- A link that swings one finger of a fruit gripper. The same piece must serve on the left and right of two tools; in one tool a gear drives it, in the other it follows.
- Datum: the case shaft's axis; the link runs along y.
- Shaft: 6 mm m6, at y = 0; turns with the link.
- Finger: 10 mm thick, on a 4 mm m6 pin at y = 55. The pin is fixed in the link and 20 mm long. Within 5.5 mm of the link's centre line, the finger's tail sweeps up to 16 mm back from the pin; farther out, up to 23 mm.
- Gear: its hub lies on the link's side, 10 mm from the middle plane. A 2 mm pin at y = 9 clocks it.
- Case: where the link follows, bosses leave 20.6 mm between them. Where it is driven, one boss stands 10.3 mm from the middle plane, and the gear takes the other side.
- Peak torque 3.1 N m; about 280 N on the finger pin.
- Juice, humidity, frequent wiping.
- 160 a year.

The finger must not twist, so I hold its pin on both sides in a fork. The link is milled from 6061-T6 in three set-ups and anodised against juice.

It is 20 mm thick, which leaves 0.3 mm to each case boss and puts the gear's hub on its face. The body is 11 mm wide with round ends. The fork is 10.2 mm wide, so the finger has 0.1 mm a side, and each cheek is 4.9 mm. Its floor lies 19 mm from the pin, beyond the finger's sweep within the link's width.

Reamed bores of 5.97 and 3.97 mm grip the shaft and finger pin by a press fit. The 2.03 mm hole takes the gear's pin in retaining compound. If that pin carried all the torque, it would see 3.1 / 0.009 = 345 N, or 110 MPa in shear.

Bending stays under 10 MPa, so the pins set the size. All holes go through, and the symmetrical link fits either side.

The part in CadQuery (millimetres):

```python
"""Inner knuckle."""

import cadquery as cq

KNUCKLE = 55
KNUCKLE_WIDTH, KNUCKLE_HALF, FORK_FROM = 11, 10, 36
FINGER_HALF = 5
KNUCKLE_GEAR_PIN = 9
GEAR_PIN_BORE = 2.03

# A link from its pivot along y
knuckle = (
    cq.Workplane("XY")
    .center(0, KNUCKLE / 2)
    .slot2D(KNUCKLE + KNUCKLE_WIDTH, KNUCKLE_WIDTH, 90)
    .extrude(KNUCKLE_HALF, both=True)
)

fork = cq.Workplane("XY", origin=(0, FORK_FROM, 0)).box(
    60, KNUCKLE + 10 - FORK_FROM, 2 * (FINGER_HALF + 0.1), centered=(True, False, True)
)

result = (
    knuckle.cut(fork)
    .faces(">Z")
    .workplane(origin=(0, 0, KNUCKLE_HALF))
    .pushPoints([(0, 0)])
    .hole(5.97)
    .pushPoints([(0, KNUCKLE)])
    .hole(3.97)
    .pushPoints([(0, KNUCKLE_GEAR_PIN)])
    .hole(GEAR_PIN_BORE)
)
```
